The tube links a robot's roll joint to its wrist fork. Distances run forward from the elbow axis, along the roll axis, in mm.

- Roll shaft: spigot 90, end face at 300, eight M6 threads on an 80 circle, 6 mm dowel at radius 39, bore 66 for cables.
- Fixed bearing housing round that shaft: 120 across up to 280, with a 146 collar that ends at 190. The tube turns round it and should cover it.
- Setting pin, 4 mm, enters the housing radially from the left at 200.
- Fork: face at 462, centring spigot 96, eight M6 screws on a 110 circle, 6 mm dowel at radius 55.
- Peak loads: 1,350 N m bending, 137 N m torsion.
- Outside diameter at most 160; low weight.
- Spatter and dust; 1,200 a year.

The shaft's face lies well inside the tube, so the joint is an inner web, 10 mm thick at the screws. The part behind the web only shields the bearing housing, clears it by about 2 mm and carries no load.

In front of the web the wall is about 8 mm. At its thinnest the section is 129 mm outside and 114 inside: 1,350,000 / 82,200 = 16 MPa. Strength therefore does not set the diameter; the bearing housing behind and the fork's screw circle in front do, so it tapers from 144 to 128 mm.

A web between two hollows suits a casting. A356 is light, and one sand core forms the whole inside. Both ends, the web's seat and its screw face are machined on the roll axis.

At the shaft, bending loads the worst screw with 4 × 1,350 / (8 × 0.08) = 8.4 kN, within reach of a class 12.9 M6. The front end thickens inward to hold the fork's threads. A small pad there has two M4 threads.

CAD program (FreeCAD, mm):

```python
"""Forearm tube."""

import math
import FreeCAD as App
import Part
from FreeCAD import Vector

BLIND = {"ream": 140, "tap": 140}  # with the angles of their drills


def polar(r, angle, at=(0, 0)):
    return at[0] + r * math.cos(math.radians(angle)), at[1] + r * math.sin(math.radians(angle))


def circle_of(d, count, first=0, at=(0, 0)):
    return [polar(d / 2, first + 360 * k / count, at) for k in range(count)]


def corners(points, r):
    """The centres of the rounded corners of a convex outline, from its corners in anticlockwise order."""
    out = []
    for before, (u, v), after in zip(points[-1:] + points[:-1], points, points[1:] + points[:1]):
        come, go = math.atan2(v - before[1], u - before[0]), math.atan2(after[1] - v, after[0] - u)
        turn = (go - come + math.pi) % math.tau - math.pi
        out.append(polar(r / math.cos(turn / 2), math.degrees(come + turn / 2) + 90, (u, v)))
    return out


PITCH = {3: 0.5, 4: 0.7, 5: 0.8, 6: 1, 8: 1.25, 10: 1.5, 12: 1.75, 14: 1, 16: 2, 36: 1.5, 75: 2}
CLEAR = {3: 3.4, 4: 4.5, 5: 5.5, 6: 6.6, 8: 9, 10: 11, 12: 13.5, 16: 18}
PLAY = 0.04  # goes onto the bore of the shaft's seat
LEAD = 0.5  # lead-in chamfer
STOCK = 3  # on the machined faces of castings
DRAFT = 1.5
PRINT = 25  # length of core prints
SMALL_ZERO_PIN = 4
SNOUT_D = 120
WEB_X = 300
WEB_SEAT = 90
ROLL_ZERO_X = 200
WEB_SCREWS = circle_of(80, 8, 22.5)
WEB_DOWEL = (39, 0)
TUBE_ENDS, TUBE_D, TUBE_WALL, WEB = (192, 462), (144, 128), 8, 10
FORK_SCREWS = circle_of(110, 8, 22.5)
FORK_DOWEL = (55, 0)
FORK_PILOT = 96
TUBE_PAD_X, TUBE_PAD_Y = TUBE_ENDS[1] - 11, -64.8
TUBE_PAD_SCREWS = [(TUBE_PAD_X, z) for z in (-12, 12)]


def outward(solid):
    """The solid with its faces turned outwards."""
    if solid.Volume < 0:
        solid.reverse()
    return solid


def outline_wire(centres, r, z):
    """The outline that wraps circles of radius r anticlockwise."""
    normals = [math.degrees(math.atan2(b[1] - a[1], b[0] - a[0])) - 90
               for a, b in zip(centres, centres[1:] + centres[:1])]
    arcs = []
    for centre, come, go in zip(centres, normals[-1:] + normals[:-1], normals):
        turn = (go - come) % 360
        arcs.append([Vector(*polar(r, come + turn * part, centre), z) for part in (0, 0.5, 1)])
    edges = []
    for arc, following in zip(arcs, arcs[1:] + arcs[:1]):
        edges.append(Part.Arc(*arc).toShape())
        edges.append(Part.LineSegment(arc[2], following[0]).toShape())
    return Part.Wire(edges)


def slab(points, r, height, draft):
    """An outline drawn from the parting at z = 0 to both sides; it narrows by the draft."""
    centres = corners(points, r)
    inset = height * math.tan(math.radians(draft))
    upper, lower = [outward(Part.makeLoft([outline_wire(centres, r, 0), outline_wire(centres, r - inset, end)], True, True))
                    for end in (height, -height)]
    return upper.fuse(lower).removeSplitter()


def spun(profile, axis="X", at=(0, 0)):
    """A profile of (radius, level) revolved about an axis."""
    u, v = at
    if axis == "X":
        points = [Vector(level, u, v + r) for r, level in profile]
        base, way = Vector(0, u, v), Vector(1, 0, 0)
    else:
        points = [Vector(u + r, level, v) for r, level in profile]
        base, way = Vector(u, 0, v), Vector(0, 1, 0)
    return outward(Part.Face(Part.makePolygon(points + points[:1])).revolve(base, way, 360))


def drilled(d, deep, kind):
    """The drill's diameter and the depth of its shoulder for a hole."""
    if kind == "tap":
        return round(d - PITCH[d] + 0.01, 1), deep + 3 * PITCH[d]
    return d - 0.2, deep + 1


def holes(axis, d, top, floor, at, kind="clear"):
    """The solids that holes take away; they start 1 mm above the top."""
    r, deep, way = d / 2, abs(floor - top), math.copysign(1, floor - top)
    wall = [(0, -1), (r, -1), (r, deep)]
    if kind in BLIND:
        drill, shoulder = drilled(d, deep, kind)
        point = drill / 2 / math.tan(math.radians(BLIND[kind] / 2))
        wall += [(drill / 2, deep), (drill / 2, shoulder), (0, shoulder + point)]
    else:
        wall.append((0, deep))
    profile = [(radius, top + way * z) for radius, z in wall]
    return [spun(profile, axis, place) for place in at]


def forearm_tube_form():
    """The outside, between the machined end faces."""
    (rear, front), (wide, slim) = TUBE_ENDS, [d / 2 for d in TUBE_D]
    tube = spun([(0, rear), (wide, rear), (wide, rear + 14), (wide - 2, rear + 24), (slim, front - 20),
                 (slim, front), (0, front)])
    # the bead along the parting, and the pad at its end
    bead = slab([(rear + 28, -wide), (front - 24, -slim - 2), (front - 24, slim + 2), (rear + 28, wide)], 3, 2, 25)
    pad = slab([(TUBE_PAD_X - 8, TUBE_PAD_Y - 0.2), (TUBE_PAD_X + 8, TUBE_PAD_Y - 0.2),
                (TUBE_PAD_X + 8, -50), (TUBE_PAD_X - 8, -50)], 2, 18, DRAFT)
    return tube.fuse(bead).fuse(pad).removeSplitter()


def forearm_tube_cores():
    """The inside, with its machined bores."""
    (rear, front), (wide, slim) = TUBE_ENDS, [d / 2 - TUBE_WALL for d in TUBE_D]
    boss, back = WEB_X - 5 - STOCK, WEB_X + WEB + STOCK
    seat, pilot = (WEB_SEAT + PLAY) / 2, FORK_PILOT / 2
    return spun([
        (0, rear - PRINT), (SNOUT_D / 2 + 3, rear - PRINT), (SNOUT_D / 2 + 2, boss + 3), (59, boss + 6), (54, boss + 6),
        # web boss
        (51 + STOCK / 2, boss + STOCK),
        # shaft seat
        (seat + LEAD, WEB_X - 5), (seat, WEB_X - 5 + LEAD), (seat, WEB_X),
        # cable way
        (32, WEB_X), (32, WEB_X + WEB),
        # seat of the shaft screws
        (46.5, WEB_X + WEB), (46.5, back),
        (wide - 10, back), (wide - 5, back + 6), (slim + 1, front - 42),
        # fork pilot
        (pilot, front - 24 - (pilot - 45) * 1.5), (pilot, front - LEAD), (pilot + LEAD + 1, front + 1),
        (0, front + 1)])


form = forearm_tube_form()
cores = forearm_tube_cores()

cuts = []
# shaft screws and dowel
cuts += holes("X", CLEAR[6], WEB_X, WEB_X + WEB + 1, WEB_SCREWS)
cuts += holes("X", 6, WEB_X, WEB_X + WEB + 1, [WEB_DOWEL], "ream through")
# fork screws and dowel
cuts += holes("X", 6, TUBE_ENDS[1], TUBE_ENDS[1] - 15, FORK_SCREWS, "tap")
cuts += holes("X", 6, TUBE_ENDS[1], TUBE_ENDS[1] - 9, [FORK_DOWEL], "ream")
# roll zero
cuts += holes("Y", SMALL_ZERO_PIN, TUBE_D[0] / 2, SNOUT_D / 2, [(ROLL_ZERO_X, 0)], "ream through")
# pad screws
cuts += holes("Y", 4, TUBE_PAD_Y, TUBE_PAD_Y + 8, TUBE_PAD_SCREWS, "tap")

piece = form.cut(cores)
for cut in cuts:
    piece = piece.cut(cut)

result = piece.removeSplitter()
Part.show(result)
```
